- Connects a servo's horn to the hoop that carries a drone's motor, so that the servo tilts the hoop.
- Datum: hoop centre, y along the tilt axis toward the servo, z along the rotor axis.
- Hoop: 82 to 93 mm radius, underside at z = 6, thickness 2.4 mm. M3 screws come down through it at x = ±13.4, y = 87.
- Horn: double arm, 47 mm long and 2 mm thick, 9 mm wide at the middle and 7 mm at its round ends, with its flat face at y = 98.5 and the servo beyond. It takes 2.2 mm tapping screws, 8 mm long, through 2.4 mm holes at x = ±20, driven from the servo's side.
- The horn's centre screw, with a 5.6 mm head, is driven from the hoop's side after the block is in place.
- The block turns in a notch that is 57 mm wide and ends at y = 106.
- Loads: 0.5 N m about y, 4.9 N across it.
- Twenty a year, indoors.

The horn stands upright and the hoop lies flat 6 mm above the axis, so the piece is a box under the hoop with a flange at its end. ABS, filament printed, makes both in one. It prints on its floor with the hollow upward and a little support under the flange, the horn screws' bosses and the lip, which overhangs the hollow by 1.8 mm.

The flange is 49 x 11 mm. A pocket 1 mm deep fits round the horn with 0.2 mm of play. The screws have only 0.1 mm in the horn's holes, so they take the torque first: at stall each carries 0.5 / 0.04 = 12.5 N. Over 6 mm of thread that presses on the ABS with 12.5 / (2.2 x 6) = 0.9 MPa on average, which it bears easily. The pocket's edges catch the horn if the screws give. Bosses behind the flange give the tapping screws their length of thread. Turning, the flange reaches 25 mm from the axis, inside the notch's 28.5 mm.

Two 8 mm bosses hold brass inserts for the hoop's screws. A lip at 93.2 mm radius stands against the hoop's rim and places the block. The floor is 1.3 mm thick and the side walls 1.5 mm. A 6.2 mm bore along the axis lets the centre screw and its driver through.

The part in FreeCAD (millimetres):

```python
"""Horn block."""

import math
import FreeCAD as App
import Part
from FreeCAD import Vector

WALL = 1.3  # printed shells
PLAY = 0.2  # printed fits
M3_CLEAR = 3.4
M3_HEAD_BORE = 6
M3_BOSS = 8
INSERT_D = 4
INSERT_L = 4
TAPPING_PILOT = 1.75
HORN_SCREW_L = 8
INNER_HORN_AT = 98.5
HORN_HOLE_X = 20
HORN_TIP_R = 3.5
HORN_ROOT_R = 4.5
HORN_T = 2
HORN_SUNK = 1
FLANGE_L, FLANGE_H, HORN_BOSS = 49, 11, 6
HOOP_OUT = 93
HOOP_Z = 6
BLOCK_R, BLOCK_W, BLOCK_Z, BLOCK_X = 88, 17, -8, 13.4


def on_circle(radius, x):
    return x, math.sqrt(radius**2 - x**2)


def bow(radius, x, width):
    """A round-ended band that follows a ring across the y axis."""
    x, y = on_circle(radius, x)
    inner, outer = radius - width / 2, radius + width / 2
    right, left = Vector(x / radius, y / radius, 0), Vector(-x / radius, y / radius, 0)
    tip_x = x + y / radius * width / 2
    tip_y = y - x / radius * width / 2
    arcs = [
        Part.Arc(right * outer, Vector(0, outer, 0), left * outer),
        Part.Arc(left * outer, Vector(-tip_x, tip_y, 0), left * inner),
        Part.Arc(left * inner, Vector(0, inner, 0), right * inner),
        Part.Arc(right * inner, Vector(tip_x, tip_y, 0), right * outer),
    ]
    return Part.Face(Part.Wire([arc.toShape() for arc in arcs]))


def bow_ends(radius, x):
    return [on_circle(radius, x), on_circle(radius, -x)]


def layer(face, z0, z1):
    return face.translated(Vector(0, 0, z0)).extrude(Vector(0, 0, z1 - z0))


def block(x0, x1, y0, y1, z0, z1):
    corner = Vector(min(x0, x1), min(y0, y1), min(z0, z1))
    return Part.makeBox(abs(x1 - x0), abs(y1 - y0), abs(z1 - z0), corner)


def posts(points, d, z0, z1):
    return [Part.makeCylinder(d / 2, abs(z1 - z0), Vector(x, y, min(z0, z1))) for x, y in points]


def rods(d, y0, y1, points=((0, 0),)):
    """Cylinders along y, through points (x, z)."""
    return [Part.makeCylinder(d / 2, y1 - y0, Vector(x, y0, z), Vector(0, 1, 0)) for x, z in points]


def insert_holes(points, z0, z1, length=INSERT_L):
    """Seats for inserts, pressed in at z0, with room for the screws' tips as far as z1."""
    seats = posts(points, INSERT_D, z0, z0 + math.copysign(length, z1 - z0))
    return seats + posts(points, M3_CLEAR, z0, z1)


def horn_outline(play=0.0):
    tip, root = HORN_TIP_R + play, HORN_ROOT_R + play
    x = HORN_HOLE_X
    top_right, top, top_left = Vector(x, 0, tip), Vector(0, 0, root), Vector(-x, 0, tip)
    low_right, low, low_left = Vector(x, 0, -tip), Vector(0, 0, -root), Vector(-x, 0, -tip)
    return Part.Face(Part.Wire([
        Part.makeLine(top_right, top),
        Part.makeLine(top, top_left),
        Part.Arc(top_left, Vector(-x - tip, 0, 0), low_left).toShape(),
        Part.makeLine(low_left, low),
        Part.makeLine(low, low_right),
        Part.Arc(low_right, Vector(x + tip, 0, 0), top_right).toShape(),
    ]))


def slot(x, length, width):
    r = width / 2
    x0, x1 = x - length / 2 + r, x + length / 2 - r
    return Part.Face(Part.Wire([
        Part.makeLine(Vector(x1, 0, r), Vector(x0, 0, r)),
        Part.Arc(Vector(x0, 0, r), Vector(x0 - r, 0, 0), Vector(x0, 0, -r)).toShape(),
        Part.makeLine(Vector(x0, 0, -r), Vector(x1, 0, -r)),
        Part.Arc(Vector(x1, 0, -r), Vector(x1 + r, 0, 0), Vector(x1, 0, r)).toShape(),
    ]))


def along_y(face, y0, y1):
    return face.translated(Vector(0, y0, 0)).extrude(Vector(0, y1 - y0, 0))


def horn_flange(y0, face):
    flange = block(-FLANGE_L / 2, FLANGE_L / 2, y0, face + HORN_SUNK, -FLANGE_H / 2, FLANGE_H / 2)
    return flange.makeFillet(2.5, [e for e in flange.Edges if e.BoundBox.YLength > 1])


def horn_pockets(y0, face):
    """Takes the horn's arm in a pocket whose floor is at face."""
    pockets = [along_y(horn_outline(PLAY), face, face + HORN_SUNK)]
    for x in (10.8, -10.8):  # behind the horn
        pockets.append(along_y(slot(x, 12, 5.5), y0 + WALL, face))
    return pockets


def horn_holes(face, y0):
    pilots = rods(TAPPING_PILOT, face + HORN_T - HORN_SCREW_L - 0.6, face, [(HORN_HOLE_X, 0), (-HORN_HOLE_X, 0)])
    return pilots + rods(M3_HEAD_BORE + PLAY, y0, face)  # way in for the horn's centre screw


# Hollow block under the hoop, whose outer edge stands against a lip
part = layer(bow(BLOCK_R, BLOCK_X, BLOCK_W), BLOCK_Z, HOOP_Z + 1.2)
part = part.cut(posts([(0, 0)], 2 * (HOOP_OUT + PLAY), HOOP_Z, HOOP_Z + 1.2))
part = part.fuse(horn_flange(95, INNER_HORN_AT))
part = part.cut(layer(bow(BLOCK_R, BLOCK_X, BLOCK_W - 3), BLOCK_Z + WALL, HOOP_Z))

bosses = posts(bow_ends(BLOCK_R, BLOCK_X), M3_BOSS, BLOCK_Z, HOOP_Z)
for s in (1, -1):  # bosses for the horn's screws
    bosses.append(block(s * (HORN_HOLE_X - HORN_BOSS / 2), s * (HORN_HOLE_X + HORN_BOSS / 2), 90.8, 95.5, -HORN_BOSS / 2, HORN_BOSS / 2))
part = part.fuse(bosses).removeSplitter()

part = part.cut(horn_pockets(95, INNER_HORN_AT))
part = part.cut(horn_holes(INNER_HORN_AT, BLOCK_R - BLOCK_W))
part = part.cut(insert_holes(bow_ends(BLOCK_R, BLOCK_X), HOOP_Z, BLOCK_Z))

result = part.removeSplitter()
Part.show(result)
```
